- Holds the upper part of an inverted paint can on a marking rover, while a cup below carries its weight.
- Datum: the can's axis. The can is 65 mm across and is gripped about 160 mm above its seat in the cup.
- Behind it stands a mast, 30 × 30 mm, its front face 41 mm from the axis, with a slot for M6 nuts in that face.
- The can is changed by hand, without tools: pushed in from the front, then down into the cup.
- A full can weighs 0.7 kg; at three times its weight it pulls sideways with 21 N; reckon with all of it here.
- Paint mist, dust, sun.
- Quantity: 60 a year.

A can changed by hand wants a spring clip with no loose pieces. PA12 printed from powder is tough enough to flex, and one print forms both the spring and the seat on the mast.

The ring has a 64 mm bore, 1 mm less than the can, so it always grips. It is 5.5 mm thick and 20 mm high. Its mouth is 57 mm wide, so each arm must open about 4 mm. Over some 42 mm of free arm the strain is roughly 3 × 5.5 × 4/(2 × 42²) = 1.9%, which the nylon should stand many times; this and the hold at 21 N are to be tested. Flared horns lead the can in.

The arms are thick enough to hold the can by their spring alone. With a modulus of 1,700 MPa each gives 3 × 1,700 × 277/42³ = 19 N/mm. A can pulled forward meets most resistance when it has spread each arm by 2.5 mm and bears on it 17° ahead of square: 2 × 19 × 2.5 × tan 17° = 29 N, against 21 N. Arms of 4 mm would hold only 29 × (4/5.5)³ = 11 N. Friction adds to that, but shaking and paint mist make it a poor thing to count on. With friction of 0.3, or 17°, the hand that changes the can needs up to 2 × 19 × 3.2 × tan(12° + 17°) = 67 N, which it can give.

At the back, two cheeks embrace the mast with 0.4 mm of play a side and keep the clip from turning. One M6 screw passes through the bore into the mast's slot. Its head is sunk clear of the can, and it bears on a steel collar that spares the plastic.

The part in build123d (millimetres):

```python
"""Can clip."""

import math
from build123d import *

SIDES = (-1, 1)
UP = (0, 0, 1)
RIGHT = (1, 0, 0)
FRONT = (0, -1, 0)
BAR = 30
POST_Y = 310
FRAME_Y = POST_Y + BAR / 2
SHEET = 2
MAST_STAND_OFF = 8
MAST_Y = -FRAME_Y - SHEET - MAST_STAND_OFF - BAR / 2
PRINT_FIT = 0.4
CAN_D = 65
CAN_Y = -406
CLAMP_GRIP = 4
COLLAR_D = 13
COLLAR_FLANGE = 15
CLIP_H = 20
CLIP_WALL = 5.5  # the arms hold the can at 21 N without friction
CLIP_MOUTH = 57
CLIP_TIP = (37, -37)
CLIP_CHEEK_W = 54
CLIP_ROOT = 24  # ahead of this the arms spring freely
MAST_BACK = MAST_Y - CAN_Y  # from the can's axis to the mast's


def facing(point, normal, along=None):
    """A place whose z points along normal; its y is upright where it can be."""
    across = Vector(UP).cross(Vector(normal))
    return Plane(point, x_dir=along or (across if across.length else RIGHT), z_dir=normal).location


def pad(w, h, r=0, at=(0, 0), plane=Plane.XY):
    with BuildSketch(plane) as sketch:
        with Locations(at):
            RectangleRounded(w, h, r) if r else Rectangle(w, h)
    return sketch.sketch


def mast_pocket(plane=Plane.XY):
    """The room for the mast between two cheeks, open to the rear."""
    return pad(BAR + 2 * PRINT_FIT, 2 * BAR, 0, (0, MAST_BACK + BAR / 2), plane)


bore, back = CAN_D / 2 - 0.5, MAST_BACK - BAR / 2
middle = bore + CLIP_WALL / 2
waist = (CLIP_MOUTH / 2 + CLIP_WALL / 2, -math.sqrt(middle**2 - (CLIP_MOUTH / 2 + CLIP_WALL / 2) ** 2))
with BuildPart() as clip:
    with BuildSketch() as section:
        Circle(bore + CLIP_WALL)
        with Locations((0, (back + CLIP_ROOT) / 2)):
            RectangleRounded(2 * (bore + CLIP_WALL), back - CLIP_ROOT, 6)
        fillet(section.vertices().filter_by(lambda v: abs(v.Y - CLIP_ROOT) < 0.01 and abs(Vector(v).length - bore - CLIP_WALL) < 0.01), 1)
        with Locations((0, MAST_BACK - 2)):
            RectangleRounded(CLIP_CHEEK_W, BAR + 4, 3)
        Circle(bore, mode=Mode.SUBTRACT)
        Polygon((0, 0), (-2 * waist[0], 2 * waist[1]), (0, -CAN_D), (2 * waist[0], 2 * waist[1]), align=None, mode=Mode.SUBTRACT)
        for s in SIDES:  # the flared horns lead the can in
            root, tip = Vector(s * waist[0], waist[1]), Vector(s * CLIP_TIP[0], CLIP_TIP[1])
            SlotCenterPoint((root + tip) / 2, tip, CLIP_WALL)
    extrude(amount=CLIP_H)
    extrude(mast_pocket(), CLIP_H, mode=Mode.SUBTRACT)
    with Locations(facing((0, bore - 1, CLIP_H / 2), FRONT)):
        CounterBoreHole(COLLAR_D / 2, COLLAR_FLANGE / 2 + 0.5, back - bore + 1 - CLAMP_GRIP, back - bore + 2)

result = clip.part
```
